A hinged cover closes the top of a floor robot and holds its dust bin down against 4.4 N of foam; 60,000 a year are needed. Measured in mm from the middle of the hinge axis, 3 mm pins turn in saddles 93 and 102.8 out on each side, beside pockets 104.4 to 115 out and 0.5 to 35 back that are open below, down to a wheel cover 21.6 under the axis, and in front, under the hollow cowl; the round deck has a radius of 133.6 about a point 77 back, and lies 0.5 below the axis, level with the flat bin cover, which is 198 wide. A ring round the deck rises to 1.5 above the axis, with a finger notch at the back whose floor is 0.3 above it. The fixed cowl in front has a lip of 5 radius about the axis and a button 0 to 16 ahead that stands 5.7 up, a cleaning brush lies 6.5 to 15.5 back and reaches 1.5 up, and a slot 8 wide, 215.8 to 221.6 back, holds a springy leaf with its near face 217.85 back and its underside 3.2 down. It must open by 90 degrees, and rise no more than 8 above the axis when shut.

The lid is a shallow ABS dish, injection moulded, with a 2 mm top and a 1.8 mm rim. Its radius of 133.3 mm stays inside the deck's, and it stands 6.5 mm above the axis.

Two ribs, 97.8 mm out, end 0.1 mm above the bin cover's edges. The foam lifts the bin against them, so the load goes into the lid near its stiff sides.

To open past the cowl, each arm dips into its pocket and curls round the lip like a gooseneck. It is 9.4 mm wide, which leaves 0.6 mm on each side, and is cored into three 2 mm cheeks, because a solid arm would sink and cool slowly. The rear cores run right up to the top's underside: if they stopped 1.8 mm short of it, the plastic over each arm would be 3.8 mm thick, and the top would sink there. Faint lines over the cheeks may remain. The pins press into 2.96 mm eyes.

The front rim ends 1.7 mm above the axis and so clears the brush by 0.2 mm. At the back, a looped tab gives a fingerhold and carries a 6.6 mm wide hook, whose barb reaches about 1 mm under the leaf. Slides form the eyes and the barb.

The part in CadQuery (millimetres):

```python
"""Lid, shut. x points right, y forward and z up from the floor under the robot's middle; the hinge axis lies at y = 77, z = 71.5."""

import math
import cadquery as cq

DRAFT, RIB_DRAFT, SHUT_DRAFT = 1, 0.6, 3  # the last where the halves of a mould shut on each other
WALL = 2
CORNER = 1
THIN_CORNER = 0.8
SIDES = (1, -1)  # right, left
FAR = 200  # beyond the body
DECK_Z = 71
COWL_Z = 76.5
HINGE_Y = 77
HINGE_Z = 71.5
LID_MOST = 100
LID_R, LID_Z, LID_TOP, LID_RIB_X, LID_NOTCH = 133.3, 73.2, 78, 97.8, (69, 2.5)
LIP_R = COWL_Z - HINGE_Z
LID_Y = HINGE_Y - (LIP_R + (LID_TOP - HINGE_Z) * math.sin(math.radians(LID_MOST - 90))) / math.cos(math.radians(LID_MOST - 90))
ARM_X, ARM_CHEEK, ARM_Y, ARM_Z, ARM_THROAT_Z, EYE_R = (105, 114.4), 2, 49.5, 51.5, 63.5, 3.2
ARM_HEEL = (HINGE_Y + 9, 62)
TAB_Y, TAB_R, TAB_TAPER, TAB_Z, TAB_EYE = -142.5, 12, 48, (73.8, 77.5), (6, 3.5)  # eye: half widths at the rim and at the hook
HOOK_W, HOOK_Y, HOOK_Z, BARB, BARB_DROP = 6.6, (-140.7, -139.1), 66, 1.2, 0.7
CATCH_Z = 68.3
HINGE_PIN = (3, 28)


def slab(plane, low, high, start, end, draft):
    """It lies between low and high at the height start, narrows by draft on the way to end, and runs right across the body."""
    lean = abs(end - start) * math.tan(math.radians(draft))
    return (
        cq.Workplane(plane)
        .polyline([(low, start), (high, start), (high - lean, end), (low + lean, end)])
        .close()
        .extrude(FAR, both=True)
    )


def arm_lane(s):
    return slab("XZ", *sorted((s * ARM_X[0], s * ARM_X[1])), LID_TOP, ARM_Z - 1, RIB_DRAFT)


def gooseneck():
    """An arm seen from the side. Its throat opens upward by SHUT_DRAFT."""
    root, throat, lean = LID_TOP - WALL + 0.5, ARM_THROAT_Z + 1.1, math.tan(math.radians(SHUT_DRAFT))
    front, back = (HINGE_Y - EYE_R - (HINGE_Z - throat) * lean, throat), (LID_Y - 0.05 + (root - throat) * lean, throat)
    return (
        cq.Workplane("YZ")
        .moveTo(ARM_Y + 4, ARM_Z)
        .lineTo(HINGE_Y + EYE_R - 0.3, ARM_Z)
        .lineTo(*ARM_HEEL)
        .lineTo(HINGE_Y + EYE_R, HINGE_Z)
        .threePointArc((HINGE_Y, HINGE_Z + EYE_R), (HINGE_Y - EYE_R, HINGE_Z))
        .lineTo(*front)
        .threePointArc(((front[0] + back[0]) / 2, ARM_THROAT_Z + 0.2), back)
        .lineTo(LID_Y - 0.05, root)
        .lineTo(ARM_Y, root)
        .threePointArc((ARM_Y + 1.2, ARM_THROAT_Z), (ARM_Y + 4, ARM_Z))
        .close()
        .extrude(FAR, both=True)
    )


def rim_relief():
    """The lid's straight rim ends higher, and clears the cleaning brush."""
    return slab("YZ", ARM_Y + 14, FAR, DECK_Z - 1, LID_Z, SHUT_DRAFT)


def lid_tab():
    """It tapers from the rim to a round nose."""
    taper, y = math.radians(TAB_TAPER), 4 - LID_R
    tip = TAB_Y - TAB_R * (1 / math.cos(taper) - 1)
    half = (y - tip) / math.tan(taper)
    nose_x, nose_y = TAB_R * math.sin(taper), TAB_Y + TAB_R * (1 - math.cos(taper))
    return (
        cq.Workplane("XY", origin=(0, 0, TAB_Z[0]))
        .moveTo(-half, y)
        .lineTo(-nose_x, nose_y)
        .threePointArc((0, TAB_Y), (nose_x, nose_y))
        .lineTo(half, y)
        .close()
        .extrude(TAB_Z[1] - TAB_Z[0], taper=SHUT_DRAFT)
        .faces(">Z")
        .edges()
        .fillet(CORNER)
    )


def lid_body(inset, top):
    """The lid's outline, drawn in by inset, from DECK_Z up to top."""
    lean = (top - DECK_Z) * math.tan(math.radians(DRAFT))
    r = LID_R - inset
    disc = (
        cq.Workplane("YZ")
        .polyline([(0, DECK_Z), (r, DECK_Z), (r - lean, top), (0, top)])
        .close()
        .revolve(360, (0, 0, 0), (0, 1, 0))
    )
    notch = (
        cq.Workplane("XY", origin=(0, 0, top))
        .polyline([
            (-LID_NOTCH[0] - 1.5, LID_Y + 1),
            (1 - LID_NOTCH[0], LID_Y - LID_NOTCH[1]),
            (LID_NOTCH[0] - 1, LID_Y - LID_NOTCH[1]),
            (LID_NOTCH[0] + 1.5, LID_Y + 1),
        ])
        .close()
        .offset2D(inset + lean, "intersection")
        .extrude(DECK_Z - top, taper=DRAFT)
    )
    return disc.intersect(slab("YZ", -FAR, LID_Y + 0.12 - inset, DECK_Z, top, DRAFT)).cut(notch)


plate = LID_TOP - WALL
lid = lid_body(0, LID_TOP).faces(">Z").edges("%CIRCLE").fillet(1.5)

cavity = lid_body(1.8, plate)
for s in SIDES:  # ribs hold the bin down on its gaskets
    cavity = cavity.cut(slab("XZ", s * LID_RIB_X - 0.7, s * LID_RIB_X + 0.7, DECK_Z + 0.1, plate, -DRAFT))
lid = lid.cut(cavity.faces(">Z").edges().fillet(THIN_CORNER))
lid = lid.cut(rim_relief())

for s in SIDES:
    lid = lid.union(gooseneck().intersect(arm_lane(s)))
    gap = (ARM_X[1] - ARM_X[0] - 3 * ARM_CHEEK) / 2
    for x in (ARM_X[0] + ARM_CHEEK, ARM_X[1] - ARM_CHEEK - gap):
        # the rear cores reach the top's underside, so that the top is no thicker over the arms
        for y0, y1, z in (
            (ARM_Y - 2, LID_Y - 1.8, plate),
            (LID_Y - 3, HINGE_Y, ARM_THROAT_Z - 1.8),
            (HINGE_Y - 1.4, ARM_HEEL[0] + 1, HINGE_Z - EYE_R),
        ):
            core = slab("XZ", *sorted((s * x, s * (x + gap))), plate, ARM_Z - 1, -RIB_DRAFT)
            lid = lid.cut(core.intersect(slab("YZ", y0, y1, z, ARM_Z - 1, -RIB_DRAFT)))

# the knurled pins are pressed in
lid = lid.cut(cq.Workplane("YZ").moveTo(HINGE_Y, HINGE_Z).circle((HINGE_PIN[0] - 0.04) / 2).extrude(FAR, both=True))

# looped tab with the hook
eye = (
    cq.Workplane("XY", origin=(0, 0, TAB_Z[0]))
    .placeSketch(
        cq.Sketch()
        .polygon([
            (-TAB_EYE[0], 1 - LID_R),
            (-TAB_EYE[1], HOOK_Y[1] + 0.3),
            (TAB_EYE[1], HOOK_Y[1] + 0.3),
            (TAB_EYE[0], 1 - LID_R),
            (-TAB_EYE[0], 1 - LID_R),
        ])
        .vertices("<Y")
        .fillet(1)
    )
    .extrude(TAB_Z[1] - TAB_Z[0], taper=-DRAFT)
)
inside = cq.Workplane("XY", origin=(0, 0, DECK_Z)).circle(LID_R - 1).extrude(LID_TOP - DECK_Z)
lid = lid.union(lid_tab().cut(eye).cut(inside))

back, face, root = *HOOK_Y, TAB_Z[0] + 0.5
hook = (
    cq.Workplane("YZ")
    .polyline([
        (face + 0.1, root),
        (face, HOOK_Z),
        (back + 0.2, HOOK_Z),
        (back - BARB, CATCH_Z - BARB_DROP),
        (back - 0.05, CATCH_Z),
        (back - 0.05, root),
    ])
    .close()
    .extrude(HOOK_W, both=True)
)
lid = lid.union(hook.intersect(slab("XZ", -HOOK_W / 2, HOOK_W / 2, root, HOOK_Z - 1, DRAFT)))

result = lid
```
